Shelf for a breaker's closing mechanism, 300 a year, indoors. Places are (x, y) in mm from the middle of the panel's rear face; the top face is 297 above the floor.

On top:
- mechanism: M10 at (±65, 304 ± 38), dowels of 10 at (±65, 304)
- crossbar brackets: 41 wide at x = ±232, to y = 320; buffers between their legs
- auxiliary switch: M5 at (136, 326), (159, 307)
- shunt trip's foot: (-116, 300)
- trip stop: M4 at (-329.5, 247), (-329.5, 259); spring peg of 5 at (-307, 249)

Through it:
- push rod of 16 at (0, 304)
- dampers M20 x 1.5 at (±232, 302)
- cable grommets of 14 at (170, 268), (-170, 300)

Below hangs a solenoid, 248 x 126 about the rod. Side plates end at x = ±341. A sliding bar behind reaches y = 240.5. A fault twists each half with an estimated 550 N m.

Twist sets the thickness. The shelf is an open section, about 205 wide when flattened, so 550 N m gives 550,000 x 8 / (205 x 8³ / 3) = 126 MPa of shear at 8 thick. S355 yields in shear at about 205. At 6 thick the same sum gives 224, which is too much.

I cut the blank by laser and bend its front edge down by 70, which stiffens the long front. The shelf is 682 long, to the side plates' outer faces. It starts at y = 241, just clear of the sliding bar, and ends at 392. That puts the bend, with its inside radius of 15, in front of the solenoid, which then seats flat.

The dowel holes are reamed, and the threads for dampers and trip stop tapped, after the side plates and brackets are welded on, so that welding can't shift or spoil them. The push rod gets a hole of 22, with 3 all round. The welded frame is painted.

CAD program (CadQuery, mm):

```python
"""Shelf. From the middle of its rear top edge."""

import cadquery as cq


def plus(a, b):
    return a[0] + b[0], a[1] + b[1]


SIDES = (-1, 1)
POLE_PITCH = 228
BAY = 113  # from an outer pole's middle to the shelf's end
HALF = POLE_PITCH + BAY
SHELF_Z, SHELF_BACK, SHELF_FRONT, SHELF_DROP = 297, 241, 392, 70
SHELF_T = 8  # a fault twists its open section, through the toggle and the dampers
SHELF_BEND = 15
SHELF_HOLE_Z = 251
SHELF_CABLE_HOLES, CABLE_HOLE = ((170, 268), (-170, 300)), 14
BAR_PIVOT = (250, 320)
BAR_ARM_X = 232
TOE_L, TOE_DROP, TOE_R = 60, 13.2, 8
DAMPER_THREAD = 20
DAMPER_OUT = 6
DAMPER_AT = plus(BAR_PIVOT, (TOE_L - TOE_R, -TOE_DROP - DAMPER_OUT))
MECH_BOLT_X, MECH_BOLT_Y, MECH_BOLT = 65, 38, 10
FOOT_DOWEL = (10, 30)  # one through each foot, the shelf and the yoke takes the toggle's thrust
TRIP_BAR = (212, 309)
RESET_FINGER_X = -307
NOSE_L = 53
TRIP_STOP_SCREWS = ((-22.5, -6), (-22.5, -18))
TRIP_STOP_AT = (RESET_FINGER_X, TRIP_BAR[0] + NOSE_L)
TRIP_SPRING_Y = 249
SOLENOID_Y = 304
ROD_D = 16
SWITCH_X = 136
SWITCH_Y = 335
STAGE_PITCH = 23
SWITCH_SCREWS = ((0, -9), (STAGE_PITCH, -28))
CLEAR = {4: 4.5, 5: 5.5, 6: 6.6, 8: 9, 10: 11, 12: 13.5}  # clearance holes

depth = SHELF_FRONT - SHELF_BACK
holes = [(0, SOLENOID_Y, ROD_D + 6), (RESET_FINGER_X, TRIP_SPRING_Y, 5)]
holes += [(s * MECH_BOLT_X, SOLENOID_Y + t * MECH_BOLT_Y, CLEAR[MECH_BOLT]) for s in SIDES for t in SIDES]
holes += [(s * MECH_BOLT_X, SOLENOID_Y, FOOT_DOWEL[0]) for s in SIDES]
holes += [(s * BAR_ARM_X, DAMPER_AT[0], DAMPER_THREAD) for s in SIDES]
holes += [(x, y, CABLE_HOLE) for x, y in SHELF_CABLE_HOLES]
holes += [(SWITCH_X + x, SWITCH_Y + y, CLEAR[5]) for x, y in SWITCH_SCREWS]
holes += [(*plus(TRIP_STOP_AT, at), 4) for at in TRIP_STOP_SCREWS]

bend = SHELF_BEND + SHELF_T  # outside radius
shelf = (
    cq.Workplane("YZ")
    .moveTo(0, 0)
    .lineTo(depth - bend, 0)
    .tangentArcPoint((depth, -bend), relative=False)
    .lineTo(depth, -SHELF_DROP)
    .lineTo(depth - SHELF_T, -SHELF_DROP)
    .lineTo(depth - SHELF_T, -bend)
    .tangentArcPoint((depth - bend, -SHELF_T), relative=False)
    .lineTo(0, -SHELF_T)
    .close()
    .extrude(HALF, both=True)
)

top = cq.Workplane("XY", origin=(0, -SHELF_BACK, 0))
for x, y, d in holes:
    shelf = shelf.copyWorkplane(top).pushPoints([(x, y)]).hole(d)

front = cq.Workplane("XZ", origin=(0, depth, SHELF_HOLE_Z - SHELF_Z))
shelf = shelf.copyWorkplane(front).circle(5 / 2).cutBlind(SHELF_T)

result = shelf
```
